At the front of our evaporator's head a hollow hub turns the flask. This housing holds the hub's bearings and joins them to the barrel behind, which contains the motor. We make 300 a year.

Datum: where hub axis and barrel axis cross at right angles. F is toward the flask, B toward the back.

- Bearings: two 6006, 55 x 13 mm, at F -20 to -7 and F 27 to 40. The hub's rim begins at F 44.5.
- Between them a toothed pulley, 50 mm across; its belt runs back to the motor at B 185.6 and pulls with 70 N.
- Barrel: begins at B 92, bore 100, outside 116, with three even 4.5 mm screw holes 9 mm behind its end, one on the side away from the flask.
- Seal flange and its cover plate: seat at F -22, three even screw holes on a 35.5 mm radius, one toward B, and two at B 59, 40 mm to each side.
- A handle passes 71 mm below the datum and 64 mm in front. Its mount rises to 61 mm below the datum between B 81 and 92.

The flask weighs 10 N, 245 mm beyond the front bearing. People may lean on the housing with 100 N. It is wiped with ethanol.

A hollow, rounded body in these numbers suits sand casting in A356, with the seats milled and the outside painted. The core for the belt room is held through the wide opening at the back.

Flask and contents load the rear bearing with 10 x 245 / 47 = 52 N and the front one with 62 N, so alignment matters more than strength. Both seats are therefore one straight bore, cut from the seal side in a single setting, 62 mm deep and 54.99 mm across for a light press. It ends at a 4 mm lip that stops the front bearing. The 50 mm pulley goes in the same way.

Between the seats lies a belt room 34 mm wide, which opens to 88 mm across toward the barrel.

Two flats, 66 mm apart, face the seal and the hub; the second stays 0.5 mm clear of the hub's rim. The rest is rounded to a 55 mm radius, 58 at the collar that meets the barrel, and passes the handle at every tilt.

The 99.7 mm spigot goes 16 mm into the barrel. Its wall of nearly 6 mm takes the three M4 screws.

The part in build123d (millimetres):

```python
"""Gear housing."""

from math import cos, hypot, radians, sin, tan
from build123d import *

FIT = 0.01  # interference of the ball bearings in and on their seats
GLASS_Y = -92  # minus the distance from the hub's axis back to the barrel's end
HOUSING_R = 55
HOUSING_LEFT = -22
HOUSING_RIGHT = 44
COLLAR_Y = 68
BARREL_R = 58
BARREL_BORE = 50
BARREL_Y = -GLASS_Y
SPIGOT_R, SPIGOT_L, BELT_ROOM_R, BELT_ROOM_Z = BARREL_BORE - 0.15, 16, 44, (-7, 27)
BARREL_SCREW_Y = BARREL_Y + 9
BEARING_D, BEARING_W, BEARING_ZS, BEARING_LIP = 55, 13, (-20, 27), 48  # two 6006
COVER_SCREWS, FLANGE_CIRCLE = [(-40, 59), (40, 59)], 35.5  # flange screws


def on(radius, angle, z=0):
    """The point of a circle about (0, z), so many degrees above its equator."""
    return radius * cos(radians(angle)), z + radius * sin(radians(angle))


def arcs(points):
    """The profile with each rounded corner worked out as an arc."""
    out = []
    for i, p in enumerate(points):
        if len(p) != 3:
            out.append(p)
            continue
        corner = Vector(p[:2])
        a, b = [(Vector(q[:2]) - corner).normalized() for q in (points[i - 1], points[(i + 1) % len(points)])]
        half = radians(a.get_angle(b)) / 2
        start, end = corner + a * p[2] / tan(half), corner + b * p[2] / tan(half)
        mid = corner + (a + b).normalized() * p[2] * (1 / sin(half) - 1)
        out += [(start.X, start.Y), (end.X, end.Y, mid.X, mid.Y)]
    return out


def path(points, close=False):
    points = arcs(points)
    pairs = zip(points, points[1:] + [points[0][:2]] * close)
    return Wire([Edge.make_three_point_arc(a[:2], b[2:], b[:2]) if len(b) == 4 else Edge.make_line(a[:2], b) for a, b in pairs if hypot(a[0] - b[0], a[1] - b[1]) > 1e-6])


def outline(points):
    face = Face(path(points, close=True))
    return face if face.normal_at().Z > 0 else -face


def turned(section):
    with BuildPart() as body:
        with BuildSketch(Plane.XZ):
            add(section if isinstance(section, Face) else outline(section))
        revolve(axis=Axis.Z)
    return body.part


def solid(points):
    """A profile turned about z and filled to the axis."""
    return turned([(0, points[0][1]), *points, (0, points[-1][1])])


def drilled(places, d, depth, tap=0, tap_depth=0, sink=0):
    """Drills the piece in hand along -z of each place; a thread is drawn at its major diameter."""
    mouth = [(tap / 2, 0), (tap / 2, -tap_depth), (d / 2, -tap_depth)] if tap else [(sink / 2, 0), (d / 2, (d - sink) / 2)] if sink else [(d / 2, 0)]
    drill = solid([*mouth, (d / 2, -depth), (0, -depth - 0.3 * d)])
    add([place * drill for place in places], mode=Mode.SUBTRACT)


FLIP = Rot(180, 0, 0)
BARREL_SCREWS = [Pos(0, BARREL_SCREW_Y) * Rot(0, a, 0) * Pos(0, 0, BARREL_R) for a in (60, 180, 300)]
FLANGE_SCREWS = [on(FLANGE_CIRCLE, a) for a in (90, 210, 330)]


def along_barrel(points):
    return Rot(-90, 0, 0) * solid(points)


def housing_body(stock=0):
    with BuildPart() as body:
        spigot = [(BARREL_R, BARREL_Y + stock), (SPIGOT_R + stock, BARREL_Y + 2 * stock), (SPIGOT_R + stock, BARREL_Y + SPIGOT_L + stock), (0, BARREL_Y + SPIGOT_L + 5 * stock)]
        add(along_barrel([(0, -HOUSING_R), (HOUSING_R, 0, *on(HOUSING_R, -45)), (HOUSING_R, COLLAR_Y), (BARREL_R, COLLAR_Y + 1.5), *spigot]))
        with BuildSketch(Plane.YZ):
            for z, way in ((HOUSING_LEFT, -1), (HOUSING_RIGHT, 1)):
                add(outline([(-60, z + way * stock), (COLLAR_Y - 2 * stock, z + way * stock), (COLLAR_Y - stock / 2, way * 60), (-60, way * 60)]))
        extrude(amount=60, both=True, mode=Mode.SUBTRACT)
    return body.part


def belt_room(end):
    with BuildPart() as room:
        add(along_barrel([(0, -BELT_ROOM_R), (BELT_ROOM_R, 0, *on(BELT_ROOM_R, -45)), (BELT_ROOM_R, end)]))
        with BuildSketch(Plane.YZ):
            for z, way in zip(BELT_ROOM_Z, (-1, 1)):
                add(outline([(-60, z), (COLLAR_Y + 9, z, 8), (COLLAR_Y + 11, way * 60), (-60, way * 60)]))
        extrude(amount=60, both=True, mode=Mode.SUBTRACT)
    return room.part


with BuildPart() as housing:
    add(housing_body())
    add(belt_room(BARREL_Y + 30), mode=Mode.SUBTRACT)
    with Locations(Pos(0, 0, HOUSING_LEFT) * FLIP):
        CounterBoreHole(BEARING_LIP / 2, (BEARING_D - FIT) / 2, BEARING_ZS[1] + BEARING_W - HOUSING_LEFT)
    drilled([Pos(x, y, HOUSING_LEFT) * FLIP for x, y in COVER_SCREWS + FLANGE_SCREWS], 3.3, 12, 4, 9.5)
    drilled(BARREL_SCREWS, 4, 16)

result = housing.part
```
